We need shock protection for the front half of a 1.85 kg handheld tester that gets dropped 1 m onto concrete. It stays on the PC-ABS front shell for life.

Datum: centre of the case seam, y up, z toward the user. The shell is 209 × 148 mm, with its face at z = 30. That face is 192 wide and ends at y = ±63.5; chamfers of 45° at the sides and 33° above and below follow. Recesses 1.2 deep, 118 × 14 at y = 61 and 136 × 13 at y = −60.5, are to be filled for grip. Holes of 3.6 mm pierce the wall at y = ±56.5, x = 0, ±45 and ±98.5.

Screen glass lies at z = 24.85. Plugs on the top edge reach y = 78.6. Strap pins stand along z at (±112, ±64); their webbing needs the first 10.5 mm from the seam free. Quantity: 2,000 a year.

A fall lands on corners first, so the rubber is thickest there. TPE is injected over the finished shell as a second shot, which leaves no loose boot to slip.

The corners reach x = ±119 and y = ±80, which is 14.5 mm beyond the shell's sides and 1.4 mm beyond the plugs. Their ridges stand at z = 32.5, so a flat surface meets rubber 7.65 mm before glass. Between the corners the rails are only 2.5 mm thick at the side, and their ridge drops 1.8 mm, to z = 30.7.

Outside x = ±107.5 the rubber starts 10.5 mm from the seam, which leaves the webbing free. Round cores, 4.5 to 5.6 mm across, open toward the seam and thin the thick corners, which would otherwise sink as they cool.

Channels 5 mm wide and 2 mm deep run behind the face and feed both inlays through the holes. The same rubber keys the armour to the shell. The inlays finish 0.2 mm below their rims.

At both sides the channels end at z = 20. Carried on to the seam, their ends would hang beside the shell's side walls as four loose tongues 5 mm wide, 20 mm long and 1 to 1.35 mm thick, and the lower two would run 0.2 mm into the chassis inside the case.

The model, in build123d:

```python
"""Front armour."""

from functools import cache
from math import atan, cos, degrees, radians, tan
from build123d import *

MID = 80  # middle of the case above the floor
CASE_W, CASE_H, CASE_R = 209, 148, 6
HALF = 30  # seam to face
WALL, DRAFT = 2.5, 1
FLOOR = HALF - WALL
FACE_W, CREASE, SLOPE = 192, 63.5, 33  # the flat face, and the angle of its upper and lower chamfers
WINDOW_W, WINDOW_H, BEVEL = 155, 87, 5
LEDGE = 26.2  # gasket seat behind the window
INLAYS = [(118, 14, 61), (136, 13, -60.5)]  # width, height, middle
INLAY_DEEP, INLAY_RIM = 1.2, 2
LAP_HIGH, LAP_THICK = 2, 1.1  # lapped seam
CASE_SCREWS = [(x, y) for x in (-91, 91) for y in (-64, 64)]
BOSS_D, CASE_BOSS = 8, 8  # diameter, and where the two halves' bosses meet
INSERT_D = 4
RAIL_X, RAIL_DROP, RAIL_TOP, RAIL_BOTTOM = 107, 4, 44.5, -47
EAR_X, EAR_R, BUMPER_X = 101, 18, 85
EAR_Y = MID - EAR_R
RIDGE_X, RIDGE_Z, EAR_SLOPE = 102, 32.5, 29
LAND = 0.6  # step where the rubber ends on the shell
CHAMFER_L, CORNER_R = 23, ((1, 1), (-1, 10))  # the black face ends square above and round below
CHANNEL_Y, FEEDS = 56.5, (-98.5, -45, 0, 45, 98.5)  # the inlays are fed from behind
CHANNEL_END = 20  # any lower, the channels' ends would hang loose beside the side walls and meet the chassis
STRIP_Y, STRIP_W, STRIP_DEEP = 42, 10, 0.5  # anti-slip strips on the back, level with the bumpers
PIN_X, PIN_Y, PIN_D, PIN_L = 112, 64, 3, 36
PIN_PRESS, PIN_LEAD = 0.03, 1  # tight in the front shell; a cone leads it into the rear one
PINS = [(x, y) for x in (-PIN_X, PIN_X) for y in (-PIN_Y, PIN_Y)]
GAP, LUG_TOP = 10.5, 21  # half the room for webbing between the ears; the lugs under the rubber
EAR_CORES = [(110.6, 54, 5.6, 24), (110, -56, 4.5, 24), (110, 72, 4.5, 19), (110, -72, 4.5, 19)]  # x, y, diameter, top
PANEL_L = 160
PANEL_W = 42
PANEL_T = 2.4
GLASS = (165, 100, 5)
DISPLAY_SCREWS = [(x, y) for x in (-87.3, 87.3) for y in (-50.8, 50.8)]
GASKET_SQUEEZED = 1.35
DISPLAY_Z = GLASS[2] + GASKET_SQUEEZED - LEDGE
CHASSIS_Z = -12.9
CHASSIS_SCREWS = [(95, 34), (95, -42), (20, -64), (-64, -64), (-95, 1.5), (-72, 62)]  # as seen from behind, so x is mirrored in the front shell
PACK_AT = (24, -19.5)
PACK_L = 138
PACK_W = 75
FENCE_Z, END_STOP_Z, END_STOP_W, FENCE_RIB = 19, 12, 50, 1.5
RETAINER_Z = 17.5
RETAINER_HOLES = [(x, y) for y in (-46, 46) for x in (-45, 45)]
UP = (Align.CENTER, Align.CENTER, Align.MIN)
DOWN = (Align.CENTER, Align.CENTER, Align.MAX)
CUT = Mode.SUBTRACT


def shifted(points, by):
    return [(x + by[0], y + by[1]) for x, y in points]


RETAINER_SCREWS = shifted(RETAINER_HOLES, PACK_AT)


def pad(w, h, root, tip, r=0, draft=DRAFT):
    """A drafted block: w x h at height root, narrowing toward height tip."""
    with BuildPart() as p:
        with BuildSketch():
            RectangleRounded(w, h, r) if r else Rectangle(w, h)
        extrude(amount=abs(tip - root), taper=draft)
    return Pos(0, 0, root) * Rot(180 * (tip < root), 0, 0) * p.part


def post(d, root, tip, draft=DRAFT):
    """A drafted round: d across at height root, narrowing toward height tip."""
    high = abs(tip - root)
    with BuildPart() as p:
        Cone(d / 2, d / 2 - high * tan(radians(draft)), high, align=UP)
    return Pos(0, 0, root) * Rot(180 * (tip < root), 0, 0) * p.part


def turned(*profile):
    """A round piece from its (radius, z) outline."""
    with BuildPart() as p:
        with BuildSketch(Plane.XZ):
            Polygon(*profile, align=None)
        revolve()
    return p.part


def bush(d, bore, z0, z1):
    return turned((bore / 2, z0), (d / 2, z0), (d / 2, z1), (bore / 2, z1))


@cache
def hull(inset=0):
    """The chamfered form of a half case; with an inset, the room inside it."""
    high = HALF - inset
    with BuildPart() as p:
        add(pad(CASE_W - 2 * inset, CASE_H - 2 * inset, 0, high, CASE_R - inset))
        for plane, edge, angle in ((Plane.YZ, CREASE, SLOPE), (Plane.XZ, FACE_W / 2, 45)):
            edge -= inset * tan(radians(angle / 2))
            foot = edge + (high + 1) / tan(radians(angle))
            with BuildSketch(plane):
                Polygon((-foot, -1), (foot, -1), (edge, high), (-edge, high), align=None)
            extrude(amount=CASE_W, both=True, mode=Mode.INTERSECT)
    return p.part


@cache
def outside(front):
    """A half case, solid, with all that is shaped from its outer side."""
    with BuildPart() as p:
        add(hull())
        for x, y in PINS:  # strap lugs
            side = 1 if x > 0 else -1
            with Locations((x - side * 4.5, y)):
                add(pad(17, 8, GAP, LUG_TOP, 3))
            with Locations((x - side * 5, y)):
                add(pad(3, 3, LUG_TOP, GAP), mode=CUT)
        for w, h, y in INLAYS if front else ():  # plinths that carry the inlays over the chamfers
            with Locations((0, y)):
                add(pad(w + 2 * INLAY_RIM + 4, h + 2 * INLAY_RIM + 4, HALF - 6, HALF, 6, 18.5))
        add(hollows(front), mode=CUT)
    return p.part


@cache
def hollows(front):
    """Window, recesses and screw wells."""
    with BuildPart() as p:
        if front:
            deep = HALF - LEDGE - 0.8
            add(pad(WINDOW_W + 2 * BEVEL, WINDOW_H + 2 * BEVEL, HALF, HALF - deep, BEVEL + 1, degrees(atan(BEVEL / deep))))
            add(pad(WINDOW_W + 0.2, WINDOW_H + 0.2, HALF, LEDGE, 1))
            for w, h, y in INLAYS:
                with Locations((0, y)):
                    add(pad(w, h, HALF, HALF - INLAY_DEEP, 2.5))
        else:
            with Locations((0, STRIP_Y), (0, -STRIP_Y)):
                add(pad(CASE_W, STRIP_W, HALF, HALF - STRIP_DEEP))
            with Locations(*CASE_SCREWS):
                add(post(7.2, HALF, WALL - CASE_BOSS, 0.6))
    return p.part


def lug_shadows():
    """The room under the strap lugs, where the wall leans inward."""
    with BuildPart() as p:
        with Locations(*PINS):
            add(pad(2 * (PIN_X - CASE_W / 2 + 0.5), 10, 0, GAP))
    return p.part


def pin_seat(front):
    if front:
        return bush(PIN_D - PIN_PRESS, 0, 0, PIN_L / 2)
    r, deep = PIN_D / 2 + 0.1, PIN_L / 2 + 0.4
    return turned((0, 0), (r + PIN_LEAD, 0), (r + PIN_LEAD, GAP), (r, GAP + 1.5 * PIN_LEAD), (r, deep), (0, deep))


def seam_ring(play, z, high):
    """The lap of the seam, on the inner half of the wall."""
    with BuildPart() as p:
        with BuildSketch(Plane.XY.offset(z)):
            out = WALL - LAP_THICK - play
            RectangleRounded(CASE_W - 2 * out, CASE_H - 2 * out, CASE_R - out)
            RectangleRounded(CASE_W - 2 * WALL, CASE_H - 2 * WALL, CASE_R - WALL, mode=CUT)
            with Locations((0, CASE_H / 2)):
                Rectangle(PANEL_L + 6 - 4 * play, 10, mode=CUT)
        extrude(amount=high)
    return p.part


def half_case(front, room):
    """What both shells share: the wall, the slot and notch for the panel, the seats of the strap pins."""
    slot_y = CASE_H / 2 - WALL - 1.6
    with BuildPart() as hollow:
        add(room)
        with Locations((0, slot_y - 1)), GridLocations(27, 0, 5, 1):
            add(pad(1.7, 10, FLOOR, PANEL_W / 2 - 4, draft=0.6), mode=CUT)
        with Locations((0, slot_y)), GridLocations(PANEL_L, 0, 2, 1):
            add(pad(6.4, 8, FLOOR, 0, draft=0.6), mode=CUT)
    with BuildPart() as p:
        add(outside(front))
        add(hollow.part, mode=CUT)
        with Locations((0, slot_y)):
            add(pad(PANEL_L + 1.2, PANEL_T + 1, 0, PANEL_W / 2 + 0.2), mode=CUT)
        with Locations((0, slot_y + 3)):
            add(pad(PANEL_L - 3.4, 6, 0, PANEL_W / 2 - 2), mode=CUT)
        add(lug_shadows(), mode=CUT)
        with Locations(*PINS):
            add(pin_seat(front), mode=CUT)
    return p.part


def insert_holes(points, mouth):
    """Tapered, so that the knurl of a hot insert melts into its wall; shorter by as much as a chamfer falls away above it."""
    r, fall = INSERT_D / 2, tan(radians(SLOPE))
    return [Pos(x, y) * post(INSERT_D, mouth, FLOOR - max(0, abs(x) + r - FACE_W / 2, (abs(y) + r - CREASE) * fall), 0.6) for x, y in points]


def feed_holes():
    with BuildPart() as p:
        with Locations(*[(x, s * CHANNEL_Y) for x in FEEDS for s in (-1, 1)]):
            add(post(3.6, HALF, HALF - 9))
        add(hull(), mode=Mode.INTERSECT)
        add([hull(WALL), hollows(True)], mode=CUT)
    return p.part


@cache
def make_front_shell():
    bosses = [(CASE_SCREWS, CASE_BOSS), ([(-x, y) for x, y in CHASSIS_SCREWS], -CHASSIS_Z), (DISPLAY_SCREWS, -DISPLAY_Z)]
    with BuildPart() as room:
        add(hull(WALL))
        for w, h, y in INLAYS:
            with Locations((0, y)):
                add(pad(w + 3, h + 3, FLOOR - 6, FLOOR, 4, 18.5))
        add(pad(WINDOW_W + 9, WINDOW_H + 9, FLOOR, LEDGE, 2), mode=CUT)  # gasket seat
        for points, top in bosses:
            with Locations(*points):
                add(post(BOSS_D + 0.3, FLOOR, top, 0.6), mode=CUT)
    with BuildPart() as p:
        add(half_case(True, room.part))
        add(seam_ring(0, -LAP_HIGH, LAP_HIGH))
        add(feed_holes(), mode=CUT)
        for points, top in bosses:
            add(insert_holes(points, top), mode=CUT)
    return p.part


def battery_bay():
    """A fence round the pack, with a high, gusseted stop at each end."""
    length = PACK_L + 4.6
    with BuildPart() as gusset:
        for z, long, thick in ((FLOOR, length + 13, FENCE_RIB), (END_STOP_Z + 1, length - 1, FENCE_RIB - 0.4)):
            with BuildSketch(Plane.XY.offset(z)):
                Rectangle(long, thick)
        loft()
    with BuildPart() as p:
        add(pad(length, PACK_W + 4.2, FLOOR, FENCE_Z, 3))
        add(pad(length, END_STOP_W, FLOOR, END_STOP_Z))
        with GridLocations(0, 11, 1, 5):
            add(gusset.part)
        add(pad(PACK_L + 1, PACK_W + 1.2, END_STOP_Z, FLOOR, 1.5), mode=CUT)
    return p.part


@cache
def make_rear_shell():
    with BuildPart() as tubes:
        with Locations(*CASE_SCREWS):
            add(post(11, FLOOR, -CASE_BOSS, 0.6))
    with BuildPart() as room:
        add(hull(WALL))
        add(tubes.part, mode=CUT)
        add(Pos(PACK_AT) * battery_bay(), mode=CUT)
        upper = RETAINER_SCREWS[2:]  # ribs tie these two bosses to three walls
        add(Pos(0, upper[0][1]) * pad(CASE_W, FENCE_RIB, FLOOR, FENCE_Z - 0.5, draft=0.6), mode=CUT)
        with Locations(*shifted(upper, (0, 23))):
            add(pad(FENCE_RIB, 46, FLOOR, FENCE_Z + 1, draft=0.6), mode=CUT)
        with Locations(*RETAINER_SCREWS):
            add(post(BOSS_D + 0.2, FLOOR, RETAINER_Z), mode=CUT)
    with BuildPart() as p:
        add(half_case(False, room.part))
        add(split(tubes.part, Plane.XY, Keep.BOTTOM, mode=Mode.PRIVATE))
        add(hollows(False), mode=CUT)
        add(seam_ring(0.15, 0, LAP_HIGH + 0.2), mode=CUT)
        with Locations(*CASE_SCREWS):
            Cylinder(1.7, CASE_BOSS, align=DOWN, mode=CUT)
        add(insert_holes(RETAINER_SCREWS, RETAINER_Z), mode=CUT)
    return p.part


@cache
def guards():
    """Both side rails with their corner bumpers, solid down to the seam."""
    fall, lean = tan(radians(SLOPE)), tan(radians(EAR_SLOPE))
    inner, outer, end = FACE_W / 2, EAR_X + EAR_R + 2, MID + 2
    rows = [(-end, (end - CREASE) * fall), (-CREASE, 0), (RAIL_BOTTOM, 0), (RAIL_BOTTOM + RAIL_DROP, RAIL_DROP),
            (RAIL_TOP - RAIL_DROP, RAIL_DROP), (RAIL_TOP, 0), (CREASE, 0), (end, (end - CREASE) * fall)]
    rise = 5
    flare = rise * (RIDGE_X - inner) / (RIDGE_Z - HALF - LAND)
    with BuildPart() as p:
        with BuildSketch() as outline:
            with BuildLine():
                Polyline((EAR_X, MID), (BUMPER_X + 5, MID), (BUMPER_X, MID - 8), (BUMPER_X, 10 - MID), (BUMPER_X + 3, -MID), (EAR_X, -MID))
                RadiusArc((EAR_X, -MID), (EAR_X + EAR_R, -EAR_Y), -EAR_R)
                Polyline((EAR_X + EAR_R, -EAR_Y), (RAIL_X, RAIL_BOTTOM + 2), (RAIL_X, RAIL_TOP))
                ThreePointArc((RAIL_X, RAIL_TOP), (EAR_X + EAR_R, EAR_Y), (EAR_X, MID))
            make_face()
            fillet([v for v in outline.vertices() if v.X not in (BUMPER_X, EAR_X)], 4)
        extrude(amount=HALF + 6, taper=0.6)
        with BuildPart(mode=Mode.INTERSECT):  # facets that fall away outward and over the chamfers
            for (y, drop), (next_y, next_drop) in zip(rows, rows[1:]):
                with BuildSketch(Plane.XZ.offset(-y)):
                    top = [(x, RIDGE_Z - drop - (x - RIDGE_X) * lean) for x in (outer, inner + 2)]
                    Polygon((80, -20), (outer, -20), *top, (80, top[1][1]), align=None)
                way = Vector(0, next_y - y, drop - next_drop)
                extrude(amount=way.length, dir=way.normalized())
        mirror(about=Plane.YZ)
        with BuildSketch(Plane.XZ):  # the inner facet, which runs round the black face
            half = [(inner, HALF - 3), (inner, HALF + LAND), (inner + flare, HALF + LAND + rise)]
            Polygon(*half, *[(-x, z) for x, z in half[::-1]], align=None)
        extrude(amount=CREASE, both=True, mode=CUT)
        square = cos(radians(SLOPE))
        for side, r in CORNER_R:
            with Locations(Pos(0, side * CREASE, HALF) * Rot(-side * SLOPE, 0, 0) * Pos(0, 0, LAND * square)):
                add(pad(FACE_W, CHAMFER_L, 0, -3, r, 0), mode=CUT)
                add(pad(FACE_W + 2 * flare, CHAMFER_L + 2 * flare, rise * square, 0, r + flare, degrees(atan(flare / rise / square))), mode=CUT)
    return p.part


def armour(front):
    """One shot of rubber over a shell; the ears stop short of the seam, so that webbing reaches the pins."""
    with BuildPart() as p:
        add(guards())
        with Locations((RAIL_X + 10.5, 0), (-RAIL_X - 10.5, 0)):
            add(pad(20, 3 * MID, 0, GAP), mode=CUT)
        for x, y, d, top in EAR_CORES:
            with Locations((x, y), (-x, y)):
                add(post(d, GAP, top), mode=CUT)
        add(hull(), mode=CUT)
        if not front:
            with Locations((0, STRIP_Y), (0, -STRIP_Y)):
                add(pad(FACE_W + 3, STRIP_W + 2, HALF - 1, RIDGE_Z))
        add(make_front_shell() if front else make_rear_shell(), mode=CUT)
        with Locations(*PINS):
            add(pin_seat(front), mode=CUT)
    return p.part


@cache
def make_front_armour():
    with BuildPart() as channels:
        with Locations((0, CHANNEL_Y, CHANNEL_END), (0, -CHANNEL_Y, CHANNEL_END)):
            Box(2 * FEEDS[-1] + 5, 5, HALF - CHANNEL_END, align=UP)
        add(hull(WALL), mode=Mode.INTERSECT)
        add([hull(WALL + 2), make_front_shell()], mode=CUT)
    with BuildPart() as p:
        add(armour(True))
        add([channels.part, feed_holes()])
        for w, h, y in INLAYS:
            with Locations((0, y)):
                add(split(pad(w, h, HALF, HALF - INLAY_DEEP, 2.5), Plane.XY.offset(HALF - 0.2), Keep.BOTTOM, mode=Mode.PRIVATE))
    return p.part


result = make_front_armour()
```
